Design the cross member that carries the steered front wheels of a remote-controlled cart, two a year. From its middle, upright bearing tubes 20 mm across pass through it at 0 (the steering column) and at 160 mm to each side (the kingpins), with collars 24 mm across; stop pins with 10 mm shanks stand in it at 128 mm to each side, and the chassis walls, 1 mm sheet, stand on its top face at 114 mm. Each wheel's middle lies 245 mm out and may press up with 270 N on an uneven floor, and the tyre's inner face swings round its kingpin at a distance of 30 mm.

The load is bending: 270 N x (245 - 114) mm = 35 N·m at the walls. A closed section also takes the twist when a wheel meets a knock, so I use square tube, 25 x 25 x 1.5 mm in S235, sawn to length and drilled.

The weak section is at a 20.25 mm hole, which leaves little more than the two side walls, about 300 mm³ of section modulus with the tube's rounded corners. Even with the full 35 N·m there, the stress is about 118 MPa, half the yield of 235. A 20 mm tube could not take the bearing tubes at all.

The holes go through both faces, so each bearing tube and stop pin is held at two heights and stands square for welding. The beam is 350 mm long. That leaves 3 mm of metal outside the kingpin collars, and its corners stay 19.5 mm from the kingpin's axis, clear of the tyre.

The part in FreeCAD (millimetres):

```python
"""Axle beam."""

import FreeCAD as App
import Part
from FreeCAD import Vector

KINGPIN_Y = 160
PIVOT_HOLE = 20.25
BEAM = 25
BEAM_WALL = 1.5
BEAM_HALF = 175
LOCK_PIN_R = 32
LOCK_HOLE = 10.2
LOCK_PIN_Y = KINGPIN_Y - LOCK_PIN_R


def rounded_bar(size, radius, length):
    """Along y, about the origin."""
    bar = Part.makeBox(size, length, size, Vector(-size / 2, -length / 2, -size / 2))
    return bar.makeFillet(radius, [e for e in bar.Edges if abs(e.Curve.Direction.y) > 0.5])


def square_tube(size, wall, length):
    """Along y, about the origin."""
    outer = rounded_bar(size, 2 * wall, length)
    inner = rounded_bar(size - 2 * wall, wall, length)
    return outer.cut(inner)


def hole(diameter, y):
    return Part.makeCylinder(diameter / 2, 2 * BEAM, Vector(0, y, -BEAM))


beam = square_tube(BEAM, BEAM_WALL, 2 * BEAM_HALF)
holes = [hole(PIVOT_HOLE, y) for y in (-KINGPIN_Y, 0, KINGPIN_Y)]
holes += [hole(LOCK_HOLE, y) for y in (-LOCK_PIN_Y, LOCK_PIN_Y)]

result = beam.cut(holes)
Part.show(result)
```
